This part carries a robotic mower's three bumper covers and slides back when they hit something. Positions: sideways from the centre line / ahead of the front axle / above ground, in mm.

- It slides 12 mm back on ribs at height 93. Two 8.4 posts at ±140 / 160 guide it, and 15 mm washers hold it down from 96.3.
- Cover bosses, screwed from below (4.2 screws), rest on it at height 96: ±45 / 217, ±105 / 204, ±195 / 164.
- Two 13 mm springs push it forward at ±30 / 172 / 85.5, 18 N each, rising to 58 N. Each lies between two fixed fences, 14 mm apart, that start 2 mm behind its front end.
- Two rubber buffers, 20 wide and 7 high, are glued to its rear-facing side at ±102 / 137.8, from height 85.5 up.
- Two 12 x 6 magnets, tops at ±92 / 136 / 129.
- Two fixed posts, 16.4 mm thick at the height of its sliding face, rise past its rear edge at ±68 / 128. From each, a fixed rib 2.6 mm thick runs toward the centre line, as far as ±49.
- End of stroke: about 450 N in all.
- Always damp. 20,000 a year.

Ribs below and washers above leave 3.3 mm for the sliding plate, so it is 3 mm thick. Its stiffness comes from ribs that stand 7 mm up from the top, clear of the sliding face. Glass-filled nylon slides well, takes knocks, and moulds plate, ribs and seats in one.

Nylon swells in the damp, by about 0.4%, or 1.1 mm over the 280 mm between posts. Close-fitting slots would jam. These are 11 mm wide on 8.4 mm posts, so each has 1.3 mm to spare on either side, and the washers still overlap the edges by 2 mm. The slots' round ends bring the bumper back to the middle when the springs push it forward. At 20.5 mm long they allow the 12 mm stroke.

Short walls hang below the plate for the springs and buffers, in line with their forces. The spring walls are 10 mm wide, which leaves 2 mm on either side between the fences, because the slots let the bumper move 1.3 mm sideways. Walls as wide as the 13 mm springs would have only 0.5 mm on either side, and a slanting blow could catch one on the end of a fence and stop the bumper after 2 mm. The magnets sit in 15 mm towers that rise to 129 mm and are hollow below the magnet, so that no thick lump shrinks.

The part in CadQuery (millimetres):

```python
"""Bumper carrier. x across, y backward from the front axle, so that places ahead of it are negative, z up from the ground."""

import math
import cadquery as cq


def tan(angle):
    return math.tan(math.radians(angle))


def flipped(points):
    return [(-p[0], *p[1:]) for p in points]


def paired(points):
    """Each place, and its twin on the other side."""
    return [*points, *flipped(points)]


def both(half):
    """A closed outline from its half at +x."""
    return [*half, *flipped([p for p in half if p[0]])[::-1]]


def rect(x0, x1, y0, y1):
    return [(x0, y0), (x1, y0), (x1, y1), (x0, y1)]


WALL = 3
BIG = (4.2, 13, 8, 3.4, 8.4, 4.6)
COVER_WALL = 2.5
BUMPER_TRAVEL = 12
CARRIER_Z = 96  # top of the bumper's carrier
CENTRE_SCREWS, WING_SCREWS = paired([(45, -217)]), [(105, -204), (195, -164)]
NOSE = both([(0, -197), (68, -190, 12), (84, -150, 12), (84, -118.3, 3), (0, -118.3)])
BUMPER_GUIDES = paired([(140, -160)])
GUIDE_SLOT = 11  # its width lets the nylon carrier swell between the guides, and its round ends centre the bumper
BUMPER_SPRINGS = paired([(30, -172, 85.5)])
BUFFER, BUFFER_SQUEEZE = (20, 8, 7), 3  # the rubber is squeezed over the last 3 mm of the stroke
BUFFERS = paired([(102, NOSE[3][1] - COVER_WALL - BUFFER[1] - BUMPER_TRAVEL + BUFFER_SQUEEZE, 85.5)])  # the foot of each one's glued face
BUMPER_MAGNETS = paired([(92, -136, 129)])
MAGNET = (12, 6)
CARRIER = both([(0, -227), (48, -227, 60), (110, -213, 60), (205, -171, 6), (198, -151, 6), (150, -150, 10), (115, -137, 3), (102, -137, 1), (100, -127.8, 6), (84, -127.8, 6), (83, -149, 3), (57, -149, 3), (44, -138, 3),
                (0, -138)])


def bar(a, b, width):
    """The outline of a rib from a to b."""
    a, b = cq.Vector(*a), cq.Vector(*b)
    n = (b - a).normalized().cross(cq.Vector(0, 0, width / 2))
    return [(p.x, p.y) for p in (a + n, b + n, b - n, a - n)]


def outline(points, z=0, inset=0):
    """A closed wire at height z through corners (x, y) or (x, y, radius), moved inward by inset."""
    if sum(a[0] * b[1] - b[0] * a[1] for a, b in zip(points, [*points[1:], points[0]])) < 0:
        points = points[::-1]
    corners = []
    for before, p, after in zip([points[-1], *points], points, [*points[1:], points[0]]):
        at = cq.Vector(p[0], p[1], z)
        u, v = at - cq.Vector(*before[:2], z), cq.Vector(*after[:2], z) - at
        room = 0.48 * min(u.Length, v.Length)
        u, v = u.normalized(), v.normalized()
        turn = math.atan2(u.cross(v).z, u.dot(v))
        inward = cq.Vector(0, 0, 1).cross(u + v).normalized()
        at = at + inward * (inset / math.cos(turn / 2))
        radius, half = (p[2] if len(p) > 2 else 0), abs(math.tan(turn / 2))
        if radius and half > 1e-3:
            radius = max(min(radius, room / half) - inset * math.copysign(1, turn), 0.3)
            corners.append((at - u * (radius * half), at + inward * math.copysign(radius / math.cos(turn / 2) - radius, turn), at + v * (radius * half)))
        else:
            corners.append((at,))
    edges = []
    for corner, following in zip(corners, corners[1:] + corners[:1]):
        if len(corner) > 1:
            edges.append(cq.Edge.makeThreePointArc(*corner))
        edges.append(cq.Edge.makeLine(corner[-1], following[0]))
    return cq.Wire.assembleEdges(edges)


def drafted(points, z0, z1, draft=1):
    """An outline at z0, drawn to z1 and narrowing on the way by the draft."""
    return cq.Solid.makeLoft([outline(points, z0), outline(points, z1, abs(z1 - z0) * tan(draft))], True)


def post(x, y, d, z0, z1, draft=0.5):
    """A round of diameter d at z0 that narrows toward z1 by the draft."""
    height = abs(z1 - z0)
    return cq.Solid.makeCone(d / 2, d / 2 - height * tan(draft), height, cq.Vector(x, y, z0), cq.Vector(0, 0, z1 - z0))


under = CARRIER_Z - 3
carrier = cq.Workplane(obj=drafted(CARRIER, under, CARRIER_Z))

for points in ([(0, -186), (84, -186), (142, -184), (186, -160)], [(0, -205), (70, -204), (92, -190)], [(0, -156), (96, -156), (124, -166)]):
    for a, b in zip(points, points[1:]):
        for rib in (bar(a, b, 2), flipped(bar(a, b, 2))):
            carrier = carrier.union(drafted(rib, CARRIER_Z - 1, CARRIER_Z + 7))
    for x, y in [points[0], *paired(points[1:-1])]:
        carrier = carrier.union(post(x, y, 3, CARRIER_Z - 1, CARRIER_Z + 7.5, 1))

for x, y, z in BUMPER_SPRINGS:
    # narrower than the spring, to pass between its fences when the bumper is pushed aside
    carrier = carrier.union(drafted(rect(x - 5, x + 5, y - 2.6, y), z - 4, under + 1, draft=-0.5))
for x, y, z in BUFFERS:
    carrier = carrier.union(drafted(rect(x - BUFFER[0] / 2, x + BUFFER[0] / 2, y - 2.8, y - 0.05), z, under + 1, draft=-0.5))
for x in (-78, 0, 78):  # the three small fins under the nose
    carrier = carrier.union(drafted(rect(x - 0.9, x + 0.9, -219, -209.6), under + 1, under - 4, draft=2))

for x, y, z in BUMPER_MAGNETS:
    carrier = (
        carrier.union(post(x, y, MAGNET[0] + 3, z, under + 1, -0.5))
        .cut(post(x, y, MAGNET[0] + 0.1, z - MAGNET[1], z + 1, -0.5))
        .cut(post(x, y, MAGNET[0] - 2, z, CARRIER_Z))
    )

guide_slots = (
    cq.Workplane("XY", origin=(0, 0, under - 1))
    .pushPoints([(x, y - BUMPER_TRAVEL / 2) for x, y in BUMPER_GUIDES])
    .slot2D(BUMPER_TRAVEL + BIG[4] + 0.1, GUIDE_SLOT, 90)
    .extrude(5)
)
screw_holes = (
    cq.Workplane("XY", origin=(0, 0, CARRIER_Z - WALL - 1))
    .pushPoints(CENTRE_SCREWS + paired(WING_SCREWS))
    .circle(BIG[5] / 2)
    .extrude(WALL + 1.5)
)

result = carrier.cut(guide_slots).cut(screw_holes)
```
